Two 6004 bearings carry a drone's rotor on a 20 mm steel shaft. A screw at the shaft's end clamps both inner rings against a shoulder with up to 10 kN. We need the spacer that passes this force from one inner ring to the other without loading the balls.

The facing sides of the bearings are 18 mm apart. The inner rings are 27 mm outside. In the aluminium housing a land, also 18 mm long and with a 37 mm bore, separates the outer rings. The spacer turns with the shaft at up to 2,600 rpm, and the motor around it gets about 60 degrees warmer than the workshop. Quantity: 1,600 a year.

The spacing must stay right when the motor is hot. The outer rings are held apart by 18 mm of aluminium, so the spacer is aluminium too and both grow alike. A steel one would lag by about 0.012 mm over 60 degrees, enough to alter the bearings' internal play.

It is turned from bar and faced on both ends to 18.015 mm, because length and squareness are what matter here. The clamp shortens it: 10 kN on its 170 mm² section takes off 0.015 mm, more than a steel one would lag by. A sleeve of 18 mm would let the inner rings come that much too close; this one is 18 mm long when clamped with 10 kN. The bore is 20.2 mm, which slides over the shaft and leaves the bearings to centre it. The outside is 25 mm: it bears only on the 27 mm inner rings and stays 6 mm clear of the housing.

After 0.3 mm chamfers each end face has 128 mm², so 10 kN presses it with 78 MPa. That is well within 7075-T6, chosen so that the faces don't yield and let the clamp go slack.

CAD program (build123d, mm):

```python
"""Bearing sleeve."""

from math import radians, sin, tan
from build123d import *

UP = (0, 0, 1)


def outline(points, on=Plane.XY):
    """A sketch through corners (x, y) or (x, y, radius)."""
    runs = []
    for k, p in enumerate(points):
        here, r = Vector(p[:2]), p[2] if len(p) > 2 else 0
        a, b = ((Vector(points[j % len(points)][:2]) - here).normalized() for j in (k - 1, k + 1))
        half = radians(a.get_angle(b)) / 2
        runs.append([here + a * r / tan(half), here + (a + b).normalized() * (r / sin(half) - r), here + b * r / tan(half)] if r else [here])
    edges = [Edge.make_three_point_arc(*run) for run in runs if len(run) == 3]
    edges += [Edge.make_line(a[-1], b[0]) for a, b in zip(runs, runs[1:] + runs[:1]) if (a[-1] - b[0]).length > 1e-5]
    face = Face(Wire(edges))
    return on.location * (face if face.normal_at().Z > 0 else -face)


def spin(profile, mode=Mode.ADD, at=(0, 0, 0), along=UP):
    """Revolves corners (r, z) about an axis."""
    revolve(Plane(at, z_dir=along).location * outline(profile, Plane.XZ), Axis(at, along), mode=mode)


def sleeve_profile(bore, d, z0, z1, edge=0.3):
    r, R = bore / 2, d / 2
    return [(r + edge, z0), (R - edge, z0), (R, z0 + edge), (R, z1 - edge), (R - edge, z1), (r + edge, z1), (r, z1 - edge), (r, z0 + edge)]


BEARING_BORE = 20
BEARING_W = 12
BEARING_Z = (42, 72)
CLAMP_SQUEEZE = 0.015  # what 10 kN takes off the sleeve's length
BEARING_SLEEVE = (BEARING_BORE + 0.2, 25, BEARING_Z[1] - BEARING_Z[0] - BEARING_W + CLAMP_SQUEEZE)

bore, d, length = BEARING_SLEEVE
with BuildPart() as sleeve:
    spin(sleeve_profile(bore, d, 0, length))

result = sleeve.part
```
